- Joins two idler arms and takes the push of a track's recoil spring between them.
- Datum: the spring's axis, on the plate's rear face.
- Arms: ends 30 wide and 70 high, centred 78.5 to each side and 62 below the axis, against the front face. Each takes two M12 screws, 18 above and below its centre.
- Spring cup: flange of 140 on the rear face, with a spigot of 66 that reaches 12 into the plate.
- The arms pitch up and down in their rails. The cup must be free to rock 1.7° about a level line, or it bends the rod inside the spring.
- Push: up to 56 kN.
- Room: the idler's rim is 37 ahead of the rear face; side plates are 95 to each side. On these sit the guide rails, 20 square, 1.5 above and below the arms; they run on past the plate.
- 200 a year, in mud.

The cup must push hard and still rock. A flat seat would make it bear on one edge, so its seat is a level ridge, 8 wide and 2 high, milled across the axis. At 1.7° the flange's edge, 66 beyond the ridge, closes by 1.96 mm, so it just stays clear while the ridge is new. The bore of 70 leaves the spigot 2 mm all round.

On both sides of the bore the ridge bears over 32 mm: 55,700 / (2 x 32 x 8) = 109 MPa while the cup sits level. Rocked, it bears on one edge of the ridge, only 4 off the axis, and that edge yields until it has bedded in, over about 55,700 / (2 x 32 x 355) = 2.5 mm. At 1.7° the flange's edge then closes by 68.5 x tan 1.7° = 2.03 mm and touches the plate. As drawn, the ridge is too low: it must be milled 2.5 high.

The push is above the arms, so the plate bends over their top edges, 27 below the axis. There 89 mm of width remain beside the bore, 23 thick. With the cup rocked onto the ridge's upper edge, the lever is 31: 55,700 x 31 / 7,890 = 219 MPa, in S355. A ridge 2.5 high leaves 22.5 of thickness, and 229 MPa. The 25 mm plate leaves 12 to the idler.

The outline is plasma-cut: a round head of radius 67 to back the cup, and a foot 185 wide over both arms, with fillets of 8 between. The four screw holes are 13.5.

The part in CadQuery (millimetres):

```python
"""Yoke plate. The origin is on the spring's axis, on the front face; z points to the rear, y up."""

import cadquery as cq

INSIDE = 95  # from the belt's centre plane to each side plate
RAIL_PLAY = 3
TENSION_RISE = 62  # from the arms' centre up to the spring's axis
ARM_T = 30
ARM_H = 70
ARM_IN = INSIDE - RAIL_PLAY / 2 - ARM_T
YOKE_T, YOKE_R, YOKE_BORE, YOKE_FILLET = 25, 67, 70, 8
RIDGE_W, RIDGE_H, RELIEF_R = 8, 2, 80  # the spring cup rocks on a level ridge, so that the arms pitch in their rails without bending the rod inside the spring
YOKE_SCREW_HOLE = 13.5
YOKE_SCREW_PITCH = 36


def yoke_screws():
    return [(across * (ARM_IN + ARM_T / 2), up * YOKE_SCREW_PITCH / 2 - TENSION_RISE) for across in (-1, 1) for up in (-1, 1)]


half_width = ARM_IN + ARM_T - 1
shoulder = (ARM_H - 2) / 2 - TENSION_RISE
foot = -(ARM_H - 2) / 2 - TENSION_RISE

plate = (
    cq.Workplane("XY")
    .moveTo(YOKE_R, 0)
    .threePointArc((0, YOKE_R), (-YOKE_R, 0))
    .lineTo(-YOKE_R, shoulder)
    .lineTo(-half_width, shoulder)
    .lineTo(-half_width, foot)
    .lineTo(half_width, foot)
    .lineTo(half_width, shoulder)
    .lineTo(YOKE_R, shoulder)
    .close()
    .extrude(YOKE_T)
    .edges("|Z")
    .edges(cq.selectors.BoxSelector((-YOKE_R - 1, shoulder - 1, 0), (YOKE_R + 1, shoulder + 1, YOKE_T)))
    .fillet(YOKE_FILLET)
    .pushPoints([(0, 0)])
    .circle(YOKE_BORE / 2)
    .cutThruAll()
    .pushPoints(yoke_screws())
    .circle(YOKE_SCREW_HOLE / 2)
    .cutThruAll()
)

rear = cq.Workplane("XY", origin=(0, 0, YOKE_T - RIDGE_H))
ridge = rear.rect(2 * RELIEF_R, RIDGE_W).extrude(RIDGE_H)
relief = rear.circle(RELIEF_R).extrude(RIDGE_H).cut(ridge)

result = plate.cut(relief)
```
